Slab gels are cast between two upright glass plates, one notched. This part forms the sample wells, then guides the pipette into them. Heights count from the notch's bottom edge.

- Form at least 20 equal wells across a gel 160 mm wide.
- Spacers of 1 mm PVC sheet and a 0.05 mm glue line set the plates' gap. Sheet thickness varies by batch, but the glue line must be the only play.
- The plain plate's top is at +22 mm. Gloved fingers pull above it with an estimated 4 N.
- A spine 158 x 17 x 3 mm, fixed to the part, rests on the notch edge. Its 2.9 mm pegs, 0.8 long, sit at +8.5, 70 either side of centre.
- Turned upside down, spine on the plain plate, it must clear the gel.
- It meets gel, buffer and mild detergent at 4 to 45 °C.
- Make 3,000 a year.

With only 0.05 mm of play, thickness decides the fit. The comb is therefore routed from the same 1 mm PVC sheet as the spacers, so both vary together.

Twenty-four teeth, 4.5 mm wide at 6.5 mm pitch, span 154 mm. A 25th would make 160.5, too wide for the gel. The 2 mm slits leave gel walls between the wells.

The teeth are 22 mm long. A solid band 23 mm high carries the 17 mm spine and leaves 3 mm free above and below it, so the wells' walls end 3 mm below the notch edge. Two 3 mm holes take the spine's pegs.

The other end has 24 slits, 12 mm deep. During casting it stands 17 + 3 + 12 - 22 = 10 mm above the plain plate, as the grip. Flipped, it reaches 15 mm below that plate's top and hangs 7 mm above the notch edge, with a slit over every well to guide the pipette.

The model, in build123d:

```python
"""Comb. The long teeth form the wells; the short ones stand above the glass as the grip. Turned over, with its spine on
the plain plate's top edge, the comb hangs clear of the gel, and a slit over each well guides the pipette.
The origin is midway between the peg holes, 8.5 mm above the notch's bottom edge during casting; y points up."""

from build123d import *

GEL = 1
WELLS, WELL_PITCH, WELL_W, WELL_DEPTH, GUIDE_DEPTH, COMB_BACK = 24, 6.5, 4.5, 22, 12, 23
COMB_W, COMB_GAP = (WELLS - 1) * WELL_PITCH + WELL_W, WELL_PITCH - WELL_W
PEG_X, PEG_D = 70, 3  # two pegs locate the spine on the comb

with BuildPart() as comb:
    with BuildSketch():
        with Locations((0, (GUIDE_DEPTH - WELL_DEPTH) / 2)):
            Rectangle(COMB_W, WELL_DEPTH + COMB_BACK + GUIDE_DEPTH)
        for y, depth, count in ((-1, WELL_DEPTH, WELLS - 1), (1, GUIDE_DEPTH, WELLS)):
            with Locations((0, y * (COMB_BACK / 2 + depth))), GridLocations(WELL_PITCH, 0, count, 1):
                SlotOverall(2 * depth, COMB_GAP, rotation=90, mode=Mode.SUBTRACT)
    extrude(amount=GEL)
    with GridLocations(2 * PEG_X, 0, 2, 1):
        Hole(PEG_D / 2)

result = comb.part
```
